A prosthetic shin's tube plugs into the neck of the knee's frame and has to be held there, yet the fitter must be able to slacken it, turn the foot outward and lock it again.

- Neck: cast aluminium, 39 mm outside, 34 mm bore, with 21 mm of plain cylinder up to its open lower end. A 2 mm slit at the rear runs up past that cylinder.
- Tube: aluminium, 34 mm outside, 2 mm wall.
- The tube's end meets a stop in the neck, which takes the wearer's weight. What remains is the foot's pull, and twisting and bending in walking. At toe-off 1,470 N, 125 mm ahead of the tube's axis, bends the joint with 184 N m, over the 41 mm that the tube stands in the neck.
- The fitter carries a 4 mm hex key and works from the side.
- Worn under trousers, in sweat and some rain.
- One per leg, 1,500 legs a year.

Squeezing the slit neck holds the tube at any angle and leaves no mark on it, which set screws would. So this is a split ring, 17.5 mm high on the 21 mm of neck, bored to 39.04 mm, with a lug at the rear in line with the neck's slit.

One M5 screw with a 4 mm key closes it. It must be of class 10.9, since one of 8.8 takes only about 6 N m. At 7 N m it pulls with about 7 / (0.2 x 0.005) = 7 kN. Its line is 24.5 mm from the centre and the band's 20.8 mm, so the band opposite sees 7 x 24.5 / 20.8 = 8.2 kN on 43 mm², or 190 MPa. The bending at toe-off presses the tube on the neck's mouth with about 184 / (2/3 x 41) = 6.7 kN. Even if the band took all of it, half on each side, that would add 80 MPa and make 270. 7075-T6, which yields near 500, bears that with a wall of only 2.5 mm, and gives the screw 9 mm of thread in the lug.

It is milled and bored from plate; the lug is tapped and slit last, when the bore is already true. Outer edges have 0.7 mm chamfers for the cloth, and the black anodising resists sweat.

The part in CadQuery (millimetres):

```python
"""Tube clamp."""

import math
import cadquery as cq

NECK_D = 39
CLAMP_H = 17.5
CLAMP_D = 44
CLAMP_NOSE = -30.5
CLAMP_W = 20
CLAMP_SCREW_X = -24.5
NECK_SLIT = 2
CLAMP_EDGE, CLAMP_SEAT = 0.7, 6  # CLAMP_SEAT: the seat of the screw's head, from the slit's middle


def clamp_screw_hole(plane, width):
    """An M5 clamp screw's way across a slit lug, from +y."""
    thread = plane.circle(5 / 2).extrude(width)
    clearance = plane.circle(5.5 / 2).extrude(-width / 2)
    return thread.union(clearance)


lug = (
    cq.Workplane("XY")
    .box(-CLAMP_NOSE, CLAMP_W, CLAMP_H, centered=(True, True, False))
    .edges("|Z")
    .fillet(1.2)
    .translate((CLAMP_NOSE / 2, 0, 0))
)

clamp = (
    cq.Workplane("XY")
    .circle(CLAMP_D / 2)
    .extrude(CLAMP_H)
    .union(lug)
    .edges("|Z")
    .filter(lambda e: abs(math.hypot(e.Center().x, e.Center().y) - CLAMP_D / 2) < 0.01 and e.Center().x < -1)
    .fillet(3.2)
    .faces("|Z")
    .edges()
    .chamfer(CLAMP_EDGE)
)

# the neck's bore, with a 0.4 lead-in chamfer at the top
clamp = (
    clamp.faces(">Z")
    .workplane(origin=(0, 0, CLAMP_H))
    .cskHole(NECK_D + 0.04, NECK_D + 0.04 + 2 * 0.4, 90)
)

slit = cq.Workplane("XY", origin=(CLAMP_SCREW_X, 0, CLAMP_H / 2)).box(14, NECK_SLIT, 2 * CLAMP_H)
across = cq.Workplane("XZ", origin=(CLAMP_SCREW_X, 0, CLAMP_H / 2))
head = across.workplane(offset=-CLAMP_SEAT).circle(9 / 2).extrude(CLAMP_SEAT - CLAMP_W)

result = clamp.cut(slit).cut(clamp_screw_hole(across, CLAMP_W)).cut(head)
```
